When a spraying drone's flight platform is taken off its legs and set on the ground, something must keep the camera and radar under its nose from touching. Measured from the platform's centre at the height of its arms, the camera's lowest point is 384 mm ahead and 116 mm down. At the rear the platform rests on its batteries, 219 mm down, from 160 mm behind the centre. The part fixes under the frame's flat floor, 42 mm down, at two points 84 mm ahead and 104 mm to each side; the floor ends about 104 mm ahead. For spraying, the platform sits on a module whose frame the part must clear: its top is 80 mm down, and its front edge is 162 mm ahead out to 94 mm on each side, where its corners run on forward and outward. It takes 200 N upward in a hard set-down, outdoors and among farm chemicals. 5,000 are needed a year.

The guard has to reach the ground before the camera does, on a line that runs back to the batteries. One 12.7 mm rod of 6061-T6 does this: it runs forward under the floor, dips from 136 mm ahead, and crosses over at 258 mm ahead with its underside 152 mm down. The line from there to the batteries passes about 16 mm below the camera.

The dip starts that far ahead so that the rod clears the top edge of the module's frame by about 3 mm. From 130 mm ahead it would clear it by only 0.7 mm, and one degree too much at the first bend would lower it there by 0.8 mm, so that it touches.

Each side carries 100 N at 154 mm from the floor's edge, or 15.4 N m. A 12.7 mm rod has a section modulus of 201 mm³, so the stress is 77 MPa, well under yield.

The rod is bent soft to one radius, 26 mm, then aged, so a single bending tool makes all four bends. Two 5.5 mm cross holes for M5 screws are drilled in a jig after bending, which keeps their spacing true. Red powder coat protects it and makes it easy to see.

CAD program (CadQuery, mm):

```python
"""Guard loop."""

import cadquery as cq

FLOOR_Z = -42
GUARD_D, GUARD_BEND, GUARD_SCREW = 12.7, 26, (104, -84)
GUARD_PATH = [(104, -68, -48.35), (104, -136, -48.35), (62, -258, -146)]  # the dip clears the module's frame by 3 mm
GUARD_CORNERS = [*GUARD_PATH, *[(-x, y, z) for x, y, z in GUARD_PATH[::-1]]]

path = cq.Wire.makePolygon([cq.Vector(*c) for c in GUARD_CORNERS]).fillet(GUARD_BEND)

guard_holes = (
    cq.Workplane("XY", origin=(0, 0, FLOOR_Z))
    .pushPoints([(i * GUARD_SCREW[0], GUARD_SCREW[1]) for i in (1, -1)])
    .circle(5.5 / 2)
    .extrude(-(GUARD_D + 2))
)

loop = (
    cq.Workplane("XZ", origin=GUARD_PATH[0])
    .circle(GUARD_D / 2)
    .sweep(path)
    .cut(guard_holes)
)

result = loop
```
